This lid closes a slide-in battery pack for a small quadcopter and locks it in the craft; one finger must release it. The datum is the craft's centre on the floor, x forward. The lid sits on a tray 23 mm wide, from x -37.5 to 13.3, with its rim at z 14.7, and slides under a frame at z 16. At the tail, frame and top shell leave a notch 10.3 mm wide back from x -33.3. Two small teeth under the shell, within 1.5 mm of the centre line, have their undersides at z 22 and square front faces at x -27.5. The lock must hold a rearward pull of 8 N. Inside, a charging board's top face is at z 11.7 on pins at (-34, ±7.2), and its charge lamp at (-30.9, 5.5) must be visible with the pack out. The cell must stay covered. 200,000 a year are wanted.

Lock, spring and cover are one ABS moulding, which leaves no loose latch or metal spring to fit.

From a 1.1 mm plate a hollow tab rises to z 21.9 and fills the notch. Its rear wall, 1.1 mm thick, is the spring. A tongue runs forward from the tab's top under the shell and ends in a barb 0.7 mm high. The barb catches 0.6 mm behind the teeth: its square back holds the pull, and its ramp lets the pack click in. Pressing the tab lowers the barb.

The pull bends the rear wall too, as it acts 4 mm above the wall's middle. 8 N x 4 mm = 32 N mm turns the wall, 5 mm high and 9.8 mm wide, by 0.064 rad (ABS, 2300 MPa). Without friction that would lower the barb, 9.5 mm further forward, by 0.6 mm, its whole catch. Friction of 0.3 on the square back takes off 8 x 0.3 x 9.5 = 23 N mm, and the barb sinks by less than 0.2 mm. So the lock holds 8 N, but only with friction: barb and teeth must stay free of grease.

To release the lock, a finger must turn the wall as far, with the same 32 N mm. That takes 32 / 3.2 = 10 N on the tab's front edge, 3.2 mm ahead of the wall's middle, but 32 / 1.35 = 24 N in the middle of the tab. One finger can give either, but the front edge is the place to press.

The space under the tab is open to the sides, where two mould slides form it. Coring it from below would leave a hole over the charger.

A 1.5 mm hole shows the charge lamp. Hollow posts hold the charging board down round its pins, and four short tongues centre the lid for welding. Flat faces weld poorly, so the lid's underside has a ridge that melts in the ultrasonic weld. It runs along the middle of the tray's rim, 0.3 mm high and 0.6 mm wide at its foot, with gaps over the rim's notches for the two sockets.

CAD program (CadQuery, mm):

```python
"""Pack lid."""

import math
import cadquery as cq

DRAFT = 1.0
SHUT_OFF = 3.5  # the lean of a window's edge, where the halves of its mould shut on each other
WALL = 1.0  # ABS mouldings
SMOOTH = "smooth"  # an outline runs through such a point without a corner
CATCH_X = -27.5
BOARD_THICK = 0.8
PIN_D = 1.4
PACK_REAR, TAB_FRONT, TAB_HALF, TAB_SLOT_Y, TAB_SLOT = -37.5, -33.6, 4.9, 3.4, 0.55
PACK_FRONT = 13.3
PACK_HALF = 11.5
PACK_SEAM = 14.7
TAB_TOP = 21.9
TRAY_WALL = 1.05
LID_WALL = 1.1
PACK_CORNER = 2
TAB_REAR = PACK_REAR + 0.1
BARB_HIGH, BARB_FLAT, BARB_RAMP, LATCH_HALF = 0.7, 0.4, 1.5, (3, 1.7)  # the latch narrows from its root to its barb
BARB_X = CATCH_X + 0.15
LATCH_END = BARB_X + BARB_FLAT + BARB_RAMP
CHARGER_X = -31.8
CHARGER_Z = 10.9
CHARGER_PINS = [(-2.2, 7.2), (-2.2, -7.2)]  # from the board's middle
CHARGER_LAMP, SIGHT_HOLE = (0.9, 5.5), 1.5  # the charge lamp, from the board's middle, and the hole over it in the lid
RIDGE_HIGH, RIDGE_WIDE = 0.3, 0.6  # melts in the ultrasonic weld
USB_GAP, SOCKET_GAP = 9.4, 6.4  # the ridge's gaps over the notches in the tray's rim, at the rear and the front


def lean(height, degrees=DRAFT):
    return abs(height) * math.tan(math.radians(degrees))


def both_sides(half):
    return [*half, *((p[0], -p[1], *p[2:]) for p in reversed(half) if p[1])]


def rectangle(x0, x1, y0, y1):
    return [(x0, y0), (x1, y0), (x1, y1), (x0, y1)]


def outline(points, inset, z):
    """A closed outline at height z, drawn in by inset: lines between corners, arcs through the smooth points."""
    flat = [cq.Vector(p[0], p[1], z) for p in points]
    sides = [(b - a).normalized() for a, b in zip(flat, flat[1:] + flat[:1])]
    inward = cq.Vector(0, 0, math.copysign(1, sum(a.cross(b).z for a, b in zip(flat, flat[1:] + flat[:1]))))
    moved = [p + inward.cross(a + b) * (inset / (1 + a.dot(b))) for p, a, b in zip(flat, sides[-1:] + sides, sides)]
    corners, edges = [k for k, p in enumerate(points) if len(p) == 2] + [len(points)], []
    for a, b in zip(corners, corners[1:]):
        run = (moved + moved[:1])[a:b + 1]
        edges.append(cq.Edge.makeLine(*run) if len(run) == 2 else cq.Edge.makeThreePointArc(*run))
    return cq.Wire.assembleEdges(edges)


def prism(points, z0, z1, draft, inset=0.0):
    """The outline from z0 to z1, narrowing toward z1 by the draft."""
    foot, head = outline(points, inset, z0), outline(points, inset + lean(z1 - z0, draft), z1)
    return cq.Workplane(obj=cq.Solid.makeLoft([foot, head], True))


def post(x, y, radius, z0, z1, draft=DRAFT):
    """A round boss, pin or hole from z0 to z1, narrowing toward z1."""
    height = abs(z1 - z0)
    return cq.Workplane(obj=cq.Solid.makeCone(
        radius, radius - lean(height, draft), height, cq.Vector(x, y, z0), cq.Vector(0, 0, math.copysign(1, z1 - z0))))


def pack_plan():
    r, cut = PACK_CORNER, PACK_CORNER * (1 - math.sqrt(0.5))
    return both_sides([(PACK_REAR, PACK_HALF - r), (PACK_REAR + cut, PACK_HALF - cut, SMOOTH), (PACK_REAR + r, PACK_HALF),
                       (PACK_FRONT - r, PACK_HALF), (PACK_FRONT - cut, PACK_HALF - cut, SMOOTH), (PACK_FRONT, PACK_HALF - r)])


def charger_pins():
    return [(CHARGER_X + x, y) for x, y in CHARGER_PINS]


def tab_room(reach):
    """The left half of the open room between the shut lid and its tab, drafted sideways out to reach."""
    x0, x1, z0, z1, r, cut = TAB_REAR + LID_WALL, LATCH_END + 0.5, PACK_SEAM + LID_WALL, TAB_TOP - LID_WALL, 0.5, 0.15
    side = [(x0 + r, z0), (x1, z0), (x1, z1), (x0 + r, z1), (x0 + cut, z1 - cut, SMOOTH), (x0, z1 - r), (x0, z0 + r), (x0 + cut, z0 + cut, SMOOTH)]
    return prism(side, 0, -reach, -0.5).rotate((0, 0, 0), (1, 0, 0), 90)


def sight_hole():
    """Through the lid, beside the latch: the charge lamp shows in it while the pack is out of the craft."""
    x, y = CHARGER_LAMP
    return post(CHARGER_X + x, y, SIGHT_HOLE / 2, PACK_SEAM, PACK_SEAM + LID_WALL, SHUT_OFF)


def weld_ridge():
    """Under the lid, along the middle of the tray's rim; its flanks leave a crest 0.04 wide."""
    foot = PACK_SEAM - RIDGE_HIGH
    ridge = prism(pack_plan(), PACK_SEAM, foot, 43, (TRAY_WALL - RIDGE_WIDE) / 2)
    ridge = ridge.cut(prism(pack_plan(), PACK_SEAM, foot, -43, (TRAY_WALL + RIDGE_WIDE) / 2))
    for x, gap in ((PACK_REAR, USB_GAP), (PACK_FRONT, SOCKET_GAP)):
        ridge = ridge.cut(cq.Workplane(origin=(x, 0, PACK_SEAM)).box(4, gap, 2))
    return ridge


def make_pack_lid():
    top, (root, tip) = PACK_SEAM + LID_WALL, LATCH_HALF
    lid = (
        prism(pack_plan(), PACK_SEAM, top, 2)
        .union(prism(rectangle(TAB_REAR, TAB_FRONT, -TAB_HALF, TAB_HALF), top, TAB_TOP, 0.5))
        .faces(">Z").edges("<X").chamfer(0.4)
    )

    # The latch: a tongue that runs on under the top shell, and a barb with a lead-in and a square back
    tongue = (
        cq.Workplane(origin=(0, 0, TAB_TOP - LID_WALL))
        .polyline(both_sides([(TAB_FRONT - 1, root), (TAB_FRONT, root), (BARB_X, tip), (LATCH_END, tip)]))
        .close()
        .extrude(LID_WALL)
    )
    crest = TAB_TOP + BARB_HIGH
    barb = (
        cq.Workplane("XZ")
        .polyline([(BARB_X, TAB_TOP), (LATCH_END, TAB_TOP), (BARB_X + BARB_FLAT, crest), (BARB_X, crest)])
        .close()
        .extrude(tip, both=True)
    )
    lid = lid.union(tongue).union(barb)

    room = tab_room(PACK_HALF + 1)
    lid = lid.cut(room).cut(room.mirror("XZ")).cut(sight_hole())
    slot_x0, slot_x1 = TAB_REAR + 1.3, TAB_FRONT + 1
    slots = (
        cq.Workplane(origin=((slot_x0 + slot_x1) / 2, 0, TAB_TOP))
        .pushPoints([(0, TAB_SLOT_Y), (0, -TAB_SLOT_Y)])
        .rect(slot_x1 - slot_x0, TAB_SLOT)
        .extrude(-2 * WALL)
    )
    lid = lid.cut(slots)

    # Posts that hold the charging board down, and tongues that centre the lid
    for x, y in charger_pins():
        lid = lid.union(post(x, y, PIN_D / 2 + 0.1 + WALL, PACK_SEAM, CHARGER_Z + BOARD_THICK))
        lid = lid.cut(post(x, y, PIN_D / 2 + 0.1, CHARGER_Z + BOARD_THICK, PACK_SEAM))
    inner = PACK_HALF - TRAY_WALL - 0.05
    for x0, x1 in ((PACK_FRONT - 4, PACK_FRONT - 2), (CHARGER_X - 1, CHARGER_X + 1)):
        guide = prism(rectangle(x0, x1, inner - 1.1, inner), PACK_SEAM, PACK_SEAM - 1, 5)
        lid = lid.union(guide).union(guide.mirror("XZ"))
    return lid.union(weld_ridge())


result = make_pack_lid()
```
